A flat LED panel of 0.42 kg lights parts from below inside a feeder drum, and a support on each of two opposite sides carries it; 600 supports a year. From the base plate's top, the panel occupies heights of 199.8 to 210.8 mm and has two M4 threads, 44 mm apart, at 205.3 in each of those sides; the base plate has two M5 threads, also 44 mm apart, 18 mm out from the same side. An air hammer works near by, and the panel may sway 2 mm at most.

The load is only 4 N, so stiffness against sway decides, not strength. An angle from 1.9 mm sheet, 70 mm wide, does it. If the whole weight acted sideways, each leg would take 2 N and bend 2 × 205³ / (3 × 205,000 × 40) = 0.7 mm.

The upright reaches 210.8 mm, level with the panel's top, and so lies against the full height of its side. Two 4.5 mm holes take its screws. The foot is 26 mm long and points away from the panel, where a driver reaches its two M5 screws from above.

One bend, with an inside radius of 2.4 mm, makes the part. It is laser cut from DC01 steel, bent and then zinc plated, so the cut edges are covered too. Because the hole pattern is symmetrical, the same piece serves both sides.

The part in CadQuery (millimetres):

```python
"""Light leg."""

import cadquery as cq

CLEAR = {2.5: 2.9, 3: 3.4, 4: 4.5, 5: 5.5, 6: 6.6, 8: 9, 10: 11}
SHEET = 1.9
FOOT_T = 12.7
LIGHT = dict(h=11, z=212.5, leg=70, foot=26, pitch=44)


def angle_bracket(foot, height, width, t, pitch):
    """An upright whose face lies on x = 0, with its foot along +x."""
    return (
        cq.Workplane("XZ")
        .polyline([(0, 0), (foot, 0), (foot, t), (t, t), (t, height), (0, height)])
        .close()
        .extrude(width / 2, both=True)
        .edges(cq.selectors.NearestToPointSelector((t, 0, t)))
        .fillet(1.25 * t)
        .edges(cq.selectors.NearestToPointSelector((0, 0, 0)))
        .fillet(2.25 * t)
        .copyWorkplane(cq.Workplane("XY", origin=(foot - 8, 0, t)))
        .pushPoints([(0, -pitch / 2), (0, pitch / 2)])
        .hole(CLEAR[5], t)
    )


LIGHT_SCREWS = [(y * LIGHT["pitch"] / 2, LIGHT["z"] + LIGHT["h"] / 2 - FOOT_T) for y in (-1, 1)]

leg = (
    angle_bracket(LIGHT["foot"], LIGHT["z"] + LIGHT["h"] - FOOT_T, LIGHT["leg"], SHEET, LIGHT["pitch"])
    .copyWorkplane(cq.Workplane("YZ", origin=(SHEET, 0, 0)))
    .pushPoints(LIGHT_SCREWS)
    .hole(CLEAR[4], SHEET)
)

result = leg
```
